Two servos hang out of the underside of a small aircraft's wing and need a cover against rain and airstream, 375 Pa at most. Origin: the wing's pivot axis, at the height of the flat underside; x aft, y starboard, z up.

The opening to cover runs from x -48.5 to -6, y ±42; the leading edge is at x -54. Outside the opening, a film round the nose stands 0.23 mm proud of the wing's underside as far back as x -43. Servo cases reach down to z -3.6. Their arms, at x -25.5, y ±37.5, swing with their tips down to z -7.3, and pushrods run aft from them. The pushrods' keepers, 3.5 across, sit inboard of the arms, from y ±35.55 to ±36.55, and come down to z -7.35. The pivot hub, 44 mm across, with ears out to y ±31.5, stays uncovered: the wing is lowered onto it with the cover fitted. When the wing turns, the cover sweeps over a fixed saddle whose top is at z -9. Threads for M2 wait at x -43, y 0 and x -9.5, y ±31, at z 0.3. Sixty a year.

Depth is the tight dimension. The floor lies at z -8.4, which leaves 0.6 mm over the saddle. The arms then come within 0.2 mm of a floor about 1 mm thick, so I cut a slot of 11 × 5 under each. These slots also drain the cover. Their width is set by the pushrods' keepers, which would pass only 0.15 mm above the floor: a slot of 3.5 has room for the arms, but the keepers would overhang its inboard edge by 0.2 mm. At 5 mm the edge stands 0.55 mm clear of them.

The shell is 57 × 102 at the wing's flat underside and narrows towards the floor, to ease the air round it. Its upper edge is cut to the wing's section with 0.05 mm to spare. A round clearance of 46 mm surrounds the hub, with cut-outs for the ears, so the wing can be lowered with the cover on. The rear is open where the pushrods leave.

Three bosses of 5.6 stand up to the wing's threads and take countersunk M2 screws, flush in the airstream.

The air load is slight and the form is curved, so PA12 printed from powder is enough; a thermoforming tool would still leave bosses and cut-outs to add. Because the sides slope, their inner face is set in by 1.4 mm, which leaves 0.9 at their bend, at z -3.5, and 0.8 at the rounded front corners. Set in by only 0.9, the floor's thickness, they would thin to 0.6 and 0.5, where laser sintering usually asks for 0.7 to 0.8.

The part in CadQuery (millimetres):

```python
"""Servo fairing. The wing's pivot axis stands at x 415, y 0 here, and the wing's flat underside lies at z 33.5."""

import math
import cadquery as cq

CLEAR = {2: 2.4, 2.5: 2.9, 3: 3.4}  # holes for screws
LE_X = 361
TE_X = 473
WING_Z = 33.5
LOWER = ((2.2, 60), (10, 20), (55, 10))  # the aerofoil's underside from its nose aft: radius and angle of each arc
FLAT = 0.4
NOSE_T = 0.2
NOSE_LOWER = (*LOWER[:2], (LOWER[2][0], 6))
INSERT_Y = 46
LINK_Y = 37.5
WING_SERVO = (389.5, 33.9)  # output's x and z
FAIRING = ((25.1, 369, 419, 44), (30, 364.5, 420.5, 49.5), (37, 363, 421, 52))  # z, front, rear, half width
FAIRING_WALL, FAIRING_SCREWS = 1, ((372, 0), (405.5, 31), (405.5, -31))
FAIRING_INSET = 1.4  # measured level; the slope leaves 0.9 at the sides' bend and 0.8 at the front corners
PIVOT_X, PIVOT_Z, PIVOT_R = 415, 30, 22
EAR_AT = 27
EAR_R = 4.5
EAR_Z = (0.5, 3.8)
HUB_SEAT_Z = PIVOT_Z + EAR_Z[1]


def polar(r, angle):
    return r * math.cos(math.radians(angle)), r * math.sin(math.radians(angle))


def contour(arcs, inset=0.0):
    """The aerofoil's underside, inset from the outside: its first point, then (end,) for a line and (middle, end) for an arc."""
    along = lambda a: cq.Vector(*polar(1, a))
    inward = lambda a: cq.Vector(*polar(1, a + 90))
    flat_point = lambda v: (v.x, v.y)
    nose_z = WING_Z
    heading = 90
    for r, turn in LOWER:
        nose_z += FLAT * along(heading).y + r * (along(heading - turn).x - along(heading).x)
        heading -= turn
    point, heading = cq.Vector(LE_X, nose_z), -90
    path = [(flat_point(point + inward(heading) * inset),)]
    for r, turn in arcs:
        point = point + along(heading) * FLAT
        centre = point + inward(heading) * r
        path.append((flat_point(point + inward(heading) * inset),))
        path.append(tuple(flat_point(centre - inward(heading + turn * part) * (r - inset)) for part in (0.5, 1)))
        heading += turn
        point = centre - inward(heading) * r
    return path


def space_above(path):
    """All that lies over a contour, across the whole fairing."""
    top = FAIRING[-1][0] + 3
    section = cq.Workplane("XZ").moveTo(*path[0][0])
    for step in path[1:]:
        section = section.lineTo(*step[0]) if len(step) == 1 else section.threePointArc(*step)
    return (
        section.lineTo(path[-1][-1][0], top)
        .lineTo(path[0][0][0], top)
        .close()
        .extrude(2 * INSERT_Y, both=True)
    )


def block(xs, ys, zs):
    size = [b - a for a, b in (xs, ys, zs)]
    return cq.Workplane("XY").box(*size, centered=False).translate((xs[0], ys[0], zs[0]))


def fairing_body(less, floor_t=0.0):
    sections = []
    for z, front, rear, half in FAIRING:
        section = cq.Sketch().rect(rear - front - 2 * less, 2 * (half - less)).vertices().fillet(5 - less)
        place = cq.Location(cq.Vector((front + rear) / 2, 0, max(z, FAIRING[0][0] + floor_t)))
        sections.append(section.moved(place))
    return cq.Workplane("XY").placeSketch(*sections).loft(ruled=True)


outside, inside = fairing_body(0), fairing_body(FAIRING_INSET, FAIRING_WALL * 0.9)
floor = FAIRING[0][0]

wing = space_above(contour(LOWER, -0.05) + [((TE_X, WING_Z - 0.05),)])
nose = space_above(contour(NOSE_LOWER, -NOSE_T - 0.1) + [contour(NOSE_LOWER)[-1][-1:]])
fairing = outside.cut(inside).cut(wing).cut(nose)

bosses = (
    cq.Workplane("XY", origin=(0, 0, floor + 0.5))
    .pushPoints(FAIRING_SCREWS)
    .circle(5.6 / 2)
    .extrude(HUB_SEAT_Z - floor - 0.5)
)
fairing = fairing.union(bosses)

hub = cq.Workplane("XY", origin=(PIVOT_X, 0, floor - 1)).circle(PIVOT_R + 1).extrude(20)
fairing = fairing.cut(hub)

# the wing is lowered over the hub's ears
ear_y = EAR_AT + EAR_R + 0.6
fairing = fairing.cut(block((PIVOT_X - EAR_R - 0.6, PIVOT_X + 10), (-ear_y, ear_y), (floor - 1, HUB_SEAT_Z)))

# the pushrods pass here
fairing = fairing.cut(block((PIVOT_X, PIVOT_X + 10), (-LINK_Y - 4.5, LINK_Y + 4.5), (floor + FAIRING_WALL, 40)))

# room for the servo arms and the pushrods' keepers, and drains
slots = (
    cq.Workplane("XY", origin=(0, 0, floor))
    .pushPoints([(WING_SERVO[0], -LINK_Y), (WING_SERVO[0], LINK_Y)])
    .slot2D(11, 5)
    .extrude(FAIRING_WALL)
)
fairing = fairing.cut(slots)

# for ISO 10642 heads that lie 0.1 under the face
underside = cq.Workplane(cq.Plane(origin=(0, 0, floor), xDir=(1, 0, 0), normal=(0, 0, -1)))
fairing = (
    fairing.copyWorkplane(underside)
    .pushPoints([(x, -y) for x, y in FAIRING_SCREWS])
    .cskHole(CLEAR[2], 2 * (1.12 * 2 + 0.1), 90)
)

result = fairing
```
